The arm carries a steering blade behind a towed river board and swings about a pivot at one end. Take the pivot's centre as datum, x along the arm. There it is drawn by an M8 screw into a channel 24.2 mm wide and 3 mm deep, across a hub of 48 mm diameter. The blade, 3 mm plastic sheet, lies against the arm's inner face and is held by M3 screws at x 50, 190, 330 and 470; an 8 mm hole for a cord goes through both at x 480. Water pushes sideways on the blade with 80 N at x 360. People carry the board past the arm's outer edges, and nothing may reach beyond x 600. It must be light and live in river water. Make 400 a year.

The side push bends the arm across its thickness, so thickness matters most. The hub's channel sets the width at 24 mm. With 10 mm of 6061-T6 and rounded edges the section has about 390 mm³. At the hub's edge, 80 N × 336 mm is 27 N m, or 70 MPa, well under the alloy's yield near 275.

Farther out that section is more than it needs. Two pockets, 120 by 14 by 7 mm, are milled into the inner face, where the blade covers them. Even with half of the root moment, their 203 mm³ would see only about 70 MPa. They stop short of the screws at 190, 330 and 470.

The arm is routed from plate and turned over for the pockets. The M3 holes are tapped 6 mm deep from the inner face, so the outer one stays clean. Its edges there have a 2 mm radius for hands. White powder coat protects it, with the hub's seat masked and the M3 holes plugged.

The model, in CadQuery:

```python
"""Fin arm."""

import math
import cadquery as cq

ARM_L, ARM_W, ARM_T, ARM_EDGE, ARM_HOLE = 540, 24, 10, 2, 8.4  # 29 N m from the side, at 5 m/s and 20 degrees of yaw, gives 70 MPa where the arm leaves its hub
ARM_POCKETS, ARM_POCKET = (260, 400), (120, 14, 7)  # under the blade, where the moment is under 13 N m
BLADE_SCREWS, BLADE_TAP = (50, 190, 330, 470), 6
CORD_AT = 480
CORD_HOLE = 8


def tan(degrees):
    return math.tan(math.radians(degrees))


def turned(*outline):
    """A solid of revolution about z, from its half section (r, z)."""
    return cq.Workplane("XZ").polyline(outline).close().revolve(360, (0, 0, 0), (0, 1, 0))


def tapped(d, pitch, depth):
    """A blind tapped hole from z = 0 downward, drilled two pitches deeper."""
    core = (d - pitch) / 2
    return turned((0, 1), (d / 2, 1), (d / 2, -depth), (core, -depth), (core, -depth - 2 * pitch), (0, -depth - 2 * pitch - core * tan(31)))


arm = (
    cq.Workplane("XY")
    .center(ARM_L / 2, 0)
    .slot2D(ARM_L + ARM_W, ARM_W)
    .extrude(ARM_T)
    .faces(">Z")
    .edges()
    .fillet(ARM_EDGE)
    .faces(">Z")
    .workplane(origin=(0, 0, 0))
    .hole(ARM_HOLE)
    .pushPoints([(CORD_AT, 0)])
    .hole(CORD_HOLE)
)

screw = tapped(3, 0.5, BLADE_TAP).rotate((0, 0, 0), (1, 0, 0), 180)
for x in BLADE_SCREWS:
    arm = arm.cut(screw.translate((x, 0, 0)))

pockets = (
    cq.Workplane("XY")
    .pushPoints([(x, 0) for x in ARM_POCKETS])
    .slot2D(*ARM_POCKET[:2])
    .extrude(ARM_POCKET[2])
)

result = arm.cut(pockets)
```
